In a toy's gearbox, one gear turns the drive from the motor's level shaft to upright shafts and reduces it 4 to 1. It also drives the next wheel.

Datum: the top of the boss on which it stands, on the axis of its fixed 2 mm steel pin.

- Motor pinion: acetal, module 0.5, 8 teeth, shifted +0.3. Its level axis is 7.07 mm up, and it spans 6.2 to 9.8 mm from the pin's axis. The motor's shaft ends 4 mm from that axis.
- Next wheel: acetal, 36 teeth, shifted -0.3, 11.5 mm away, from 0.6 to 2.8 mm up. It must turn at 1/3.6 of this gear's speed. Its own 2 mm pin carries on upward.
- A fixed post 2.4 mm across stands under the motor pinion, 7.6 mm out, its top 3.05 mm up.
- The lid's boss is 10.15 mm up.
- Motor: 8,000 rpm running, 2.5 mN m at stall.
- Greased, indoors, 200,000 a year.

Both mating gears are acetal, so I mould this one in nylon; unlike plastics wear each other less. Crown and pinion are one piece, which carries the torque without a press fit.

Four to one on 8 teeth needs 32 face teeth, and the 3.6 step needs a 10-tooth pinion. At stall the pinion passes 2.5 × 4 = 10 mN m, or 10/2.5 = 4 N at its pitch radius.

The face teeth run from 7.4 to 8.8 mm radius on a disc 1.2 mm thick. The disc's rim, 8.9 mm out, clears the next pin by 1.6 mm.

The motor's pinion pushes the rim down on one side. With 0.15 mm of play in the 2.15 mm bore, a 10 mm length limits the tilt to about 0.12 mm at the teeth. I therefore carry the hub up to 10 mm, and the disc's underside lies 0.05 mm above the post, which stops it sooner. The hub is only 4.2 mm across, to clear the motor's shaft.

CAD program (CadQuery, mm):

```python
"""Crown cluster."""

import math
import cadquery as cq

RIB_DRAFT = math.tan(math.radians(0.6))
RUN_BORE = 2.15
MODULE = 0.5
SHIFT = 0.3
THINNER = 0.04
ADDENDUM = 0.9  # of a pinion, in modules
PRESSURE = math.radians(20)
CROWN_TEETH = 32
PINION_TEETH = 10
CROWN_TOOTH = ((7.4, 0.8, 0.36), (8, 1.2, 0.47), (8.8, 1.5, 0.38))  # radius, width at the foot, width at the top
CROWN_ROOT, CROWN_TIP, CROWN_DISC = 0.62, 0.4, 1.2  # below and above the pitch plane
CROWN_Z = (36.7, 39.8)
CROWN_HUB = (4.2, 46.7)  # diameter, top


def spur(teeth, shift, z0, z1):
    """Involute teeth, the first on +x."""
    r = MODULE * teeth / 2
    base, tip, root = r * math.cos(PRESSURE), r + MODULE * (shift + ADDENDUM), r + MODULE * (shift - 1.25)
    thick = MODULE * (math.pi / 2 + 2 * shift * math.tan(PRESSURE)) - THINNER

    def involute(angle):
        return math.tan(angle) - angle

    def at(radius, way, k):
        half = thick / (2 * r) + involute(PRESSURE) - involute(math.acos(min(base / radius, 1)))
        angle = 2 * math.pi * k / teeth + way * half
        return radius * math.cos(angle), radius * math.sin(angle)

    middle = (base + tip) / 2
    outline = cq.Workplane("XY", origin=(0, 0, z0)).moveTo(*at(root, -1, 0))
    for k in range(teeth):
        if k:
            outline = outline.lineTo(*at(root, -1, k))
        outline = (
            outline.lineTo(*at(base, -1, k))
            .threePointArc(at(middle, -1, k), at(tip, -1, k))
            .lineTo(*at(tip, 1, k))
            .threePointArc(at(middle, 1, k), at(base, 1, k))
            .lineTo(*at(root, 1, k))
        )
    return outline.close().extrude(z1 - z0)


def crown_teeth(teeth, root):
    """Face teeth that stand on root, the first on +x."""
    tip = root + CROWN_ROOT + CROWN_TIP
    tooth = cq.Solid.makeLoft(
        [
            cq.Wire.makePolygon(
                [cq.Vector(*p) for p in ((r, -foot / 2, root), (r, foot / 2, root), (r, top / 2, tip), (r, -top / 2, tip))],
                close=True,
            )
            for r, foot, top in CROWN_TOOTH
        ],
        True,
    )
    return cq.Workplane("XY").newObject(
        [tooth.moved(cq.Location(cq.Vector(0, 0, 0), cq.Vector(0, 0, 1), 360 * k / teeth)) for k in range(teeth)]
    )


def turned(profile):
    """A profile of radius and height, turned about z."""
    return cq.Workplane("XZ").polyline(profile).close().revolve(360, (0, 0), (0, 1))


low, disc, hub = 0, CROWN_Z[1] - CROWN_Z[0], CROWN_HUB[1] - CROWN_Z[0]
root = disc + CROWN_DISC
disc_r, hub_r = CROWN_TOOTH[-1][0] + 0.08, CROWN_HUB[0] / 2

# The disc and its hub, which widens toward the disc by its draft
body = turned([(0, disc), (disc_r, disc), (disc_r, root), (hub_r + RIB_DRAFT * (hub - root), root), (hub_r, hub), (0, hub)])

# The bore, with a lead-in at each end
r = RUN_BORE / 2
bore = turned([(0, low), (r + 0.2, low), (r, low + 0.3), (r, hub - 0.3), (r + 0.2, hub), (0, hub)])

result = (
    body.union(spur(PINION_TEETH, SHIFT, low, disc))
    .union(crown_teeth(CROWN_TEETH, root))
    .cut(bore)
)
```
